This piece hangs the forward camera of a drone under the front edge of its hub plate, outdoors, in rain and dust. Measured from the plate's underside and the upright plane of the camera's back, the plate has two M3 clearance holes 18 mm apart, 19 mm behind that plane, and the camera has two M3 threads 18 mm apart, 19 mm below the plate. The camera weighs 66 g and measures 94 mm wide, 36 high and 27 deep, the rotors' blades shake it at up to 128 Hz, and 50 pieces are needed a year.

Two pairs of holes on faces at right angles call for a plain angle. I laser-cut it from 2 mm 5052, which bends well, and fold it once round an inside radius of 2 mm. It is anodised for the weather.

The foot reaches 26 mm back and the web 27 mm down, which leaves 7 and 8 mm beyond the hole centres. At 32 mm wide it has 5.3 mm of metal beside each 3.4 mm hole. The holes lie 13 mm clear of the bend, so folding doesn't distort them.

Stiffness matters more than strength. With the camera's centre about 15 mm ahead of the web, I estimate a stiffness near 92 N/mm. With 66 g that gives about 190 Hz straight up and down. The camera also tips as the bracket flexes, which brings the lowest frequency closer to the 128 Hz of the blades, so it is still to be tested with the camera on.

The part in build123d (millimetres):

```python
"""Camera bracket."""

import math
from build123d import *

CLEAR = {3: 3.4, 4: 4.5, 5: 5.5, 6: 6.6}
FLOOR_Z = 580
RECESS_R = 135
SHEET_T = 2
CAMERA_Z = 561
CAMERA_SCREWS = (-9, 9)
CAMERA_BASE_Y = -116
TOP = (Align.CENTER, Align.CENTER, Align.MAX)


def outline(corners, plane=Plane.XY):
    """A polygon through corners (x, y) or (x, y, radius)."""
    with BuildSketch() as shape:
        Polygon(*[c[:2] for c in corners], align=None)
        for radius in sorted({c[2] for c in corners if len(c) == 3}):
            places = [c[:2] for c in corners if c[2:] == (radius,)]
            fillet([v for v in shape.vertices() if any(math.dist(p, (v.X, v.Y)) < 0.001 for p in places)], radius)
    return plane * shape.sketch


def holes(plane, points, d, depth):
    with Locations(plane), Locations(*points):
        Cylinder(d / 2, depth, align=TOP, mode=Mode.SUBTRACT)


def level(z):
    return Plane.XY.offset(z)


def flank(y):
    """A face that looks toward +y, with the coordinates (z, x)."""
    return Plane((0, y, 0), x_dir=(0, 0, 1), z_dir=(0, 1, 0))


def angle_bracket(foot, web):
    """Bent from sheet: the foot lies under z = 0 and runs toward +y, the web hangs down beside y = 0. foot: its width and reach; web: its half outline (x, z)."""
    bend = 2 * SHEET_T
    with BuildPart() as bracket:
        extrude(outline([(-foot[0] / 2, bend), (foot[0] / 2, bend), (foot[0] / 2, foot[1], 3), (-foot[0] / 2, foot[1], 3)]), SHEET_T, dir=(0, 0, -1))
        extrude(outline([(foot[0] / 2, -bend), *web, *[(-c[0], *c[1:]) for c in reversed(web)], (-foot[0] / 2, -bend)], Plane.XZ), SHEET_T, dir=(0, 1, 0))
        with BuildSketch(Plane.YZ):
            with Locations((bend, -bend)):
                Circle(bend)
                Circle(bend - SHEET_T, mode=Mode.SUBTRACT)
                Rectangle(bend, bend, align=(Align.MAX, Align.MIN), mode=Mode.INTERSECT)
        extrude(amount=foot[0] / 2, both=True)
    return bracket.part


CAMERA_FOOT, CAMERA_WEB = (32, 26), [(16, -27, 3)]

with BuildPart() as bracket:
    add(angle_bracket(CAMERA_FOOT, CAMERA_WEB))
    holes(level(0), [(x, CAMERA_BASE_Y + RECESS_R) for x in CAMERA_SCREWS], CLEAR[3], SHEET_T)
    holes(flank(SHEET_T), [(CAMERA_Z - FLOOR_Z, x) for x in CAMERA_SCREWS], CLEAR[3], SHEET_T)

result = bracket.part
```
